Spray and wash-down water must not creep under the drone's canopy, which covers the flight electronics. Design the seal between canopy and top plate.

Measure from the centre of the plate. The canopy's flange is a 318 mm circle cut off flat at y ±141 mm. Its hood is a hexagon with corners on the x axis, 267 mm across flats inside and about 156 mm to the outer corners. Four M3 screws pass at 146 mm radius, at 30, 150, 210 and 330 degrees. The screws are tightened until flange and plate are 1.3 mm apart. Inside the hood, an electronics deck 90 mm wide and 232 mm long (along y) lies on the plate. The canopy comes off for service, and the seal should stay behind on the plate. 200 a year.

Only four screws press the long flange down, so the seal has to be soft. I use closed-cell foam 2 mm thick, which is squeezed by 35%. It is cut flat from adhesive-backed sheet, so it stays on the plate when the canopy comes off.

The outer edge follows the flange. The inner edge is a hexagon 258 mm across flats, about 4.5 mm inside the hood's wall. This matters at the corners, where the flange reaches only 3 mm beyond the wall: the foam there is still 10 mm wide, and its outer 5 mm is pressed under wall and flange together. Along the flats at the front and rear it is 12 mm wide, with 7.5 mm pressed, and at the screws 30 mm, with 25.5 mm pressed. The strip inside the wall lies free.

The holes are 4.5 mm for M3 screws, so a slightly misplaced gasket isn't dragged by the threads. The deck's ends stay 13 mm clear of the inner edge.

CAD program (build123d, mm):

```python
"""Canopy gasket."""

import math
from build123d import *

CLEAR = {3: 3.4, 4: 4.5, 6: 6.6}  # clearance holes
SPACER_R = 146
CANOPY_SEATS = (30, 150, 210, 330)
FLANGE_R = 159
FLANGE_FLAT = 141
SEAL_T = 2
SEAL_FLAT = 129
CUT = Mode.SUBTRACT


def polar(r, angle):
    return r * math.cos(math.radians(angle)), r * math.sin(math.radians(angle))


def holes(d, spots, z0, z1):
    with Locations(*[(x, y, (z0 + z1) / 2) for x, y in spots]):
        Cylinder(d / 2, abs(z1 - z0), mode=CUT)


def spacer_spots(angles):
    return [polar(SPACER_R, a) for a in angles]


def flange_outline():
    with BuildSketch() as outline:
        Circle(FLANGE_R)
        Rectangle(2 * FLANGE_R + 2, 2 * FLANGE_FLAT, mode=Mode.INTERSECT)
    return outline.sketch


with BuildPart() as gasket:
    with BuildSketch():
        add(flange_outline())
        RegularPolygon(SEAL_FLAT, 6, major_radius=False, mode=CUT)
    extrude(amount=SEAL_T)
    holes(CLEAR[4], spacer_spots(CANOPY_SEATS), 0, SEAL_T)

result = gasket.part
```
